Please design the pull-out pivot for one end of a film spool. Measure inwards from the outer face of its bush, which is pressed into the camera's side. The bush has a 4.9 mm bore for 2.8 mm, then a 6.4 mm spring room that widens to 7.4 mm at a step 6.4 mm in. It ends 8.5 mm in. Its outer face is 9 mm across, and from there the outside flares to 15 mm within 2.5 mm. The spool's end lies 12.3 mm in, and its bore is 5 mm. The pivot must enter it by at least 2 mm.

A coil spring, 6.1 mm outside and 5.3 mm inside, bears on the floor at 2.8 mm and pushes the pivot in. The user pulls the pivot out with finger and thumb. The spool must then be free to slide 2.2 mm towards it, off the winding key. The step should stop the pull. Side load is about 5 N. Two per camera, 120,000 a year.

This is a round part with a groove and a knob, so I turn it from free-cutting brass bar and nickel plate it.

The shank is 4.8 mm: 0.1 mm of play in the bush and 0.2 mm in the spool. It is 14.7 mm long under the knob, so it enters the spool by 2.4 mm, and its tip is chamfered by 0.5 mm to find the bore.

A groove of 3.2 mm diameter takes a bought E-clip, 0.6 mm thick and about 7 mm across. The spring pushes on this clip, and the knob's underside, resting on the bush, stops the inward travel. Pulled out, the clip enters the 7.4 mm room and meets the step after 5.2 mm. The tip then stands 2.8 mm outside the spool's end, more than the 2.2 mm that the spool has to slide. On its way out the clip would catch on a square edge at the bush's inner end: the play in the bore lets it sit 0.25 mm off centre there, and a 7 mm clip has only 0.2 mm to spare on each side. I therefore ask the bush's designer for a 0.3 mm chamfer at the mouth of the 7.4 mm room. It opens the mouth to 8 mm, which gives the clip 0.5 mm on each side, and guides it in.

The knob is 11 mm across and 2 mm high, with a chamfered rim, and fingertips grip it from behind.

The part in FreeCAD (millimetres):

```python
"""Spool pin. Z points out of the camera; z = 0 lies 4 mm inside the bush's outer face, on which the knob rests."""

import FreeCAD as App
import Part
from FreeCAD import Vector

SIDE = 40.5  # half the width of the camera's body
SPOOL_L = 66
COLLAR_H = 0.8
SKIN = SIDE + COLLAR_H

SPOOL_END = SPOOL_L / 2 + 0.3 - SKIN
PIVOT_R, PIVOT_L = 2.4, 2.5  # for the 5 mm bore of a 120 spool
CLIP_Z = SPOOL_END - 0.2
PIVOT_TOP = 4
SPOOL_PIN = [(0, CLIP_Z - PIVOT_L), (PIVOT_R - 0.5, CLIP_Z - PIVOT_L), (PIVOT_R, CLIP_Z - PIVOT_L + 0.5), (PIVOT_R, CLIP_Z - 0.03), (1.6, CLIP_Z - 0.03),
             (1.6, CLIP_Z + 0.63), (PIVOT_R, CLIP_Z + 0.63), (PIVOT_R, PIVOT_TOP), (5.5, PIVOT_TOP), (5.5, PIVOT_TOP + 1.5), (4.5, PIVOT_TOP + 2), (0, PIVOT_TOP + 2)]

profile = Part.makePolygon([Vector(r, 0, z) for r, z in SPOOL_PIN + SPOOL_PIN[:1]])
result = Part.Face(profile).revolve(Vector(0, 0, 0), Vector(0, 0, 1), 360)
Part.show(result)
```
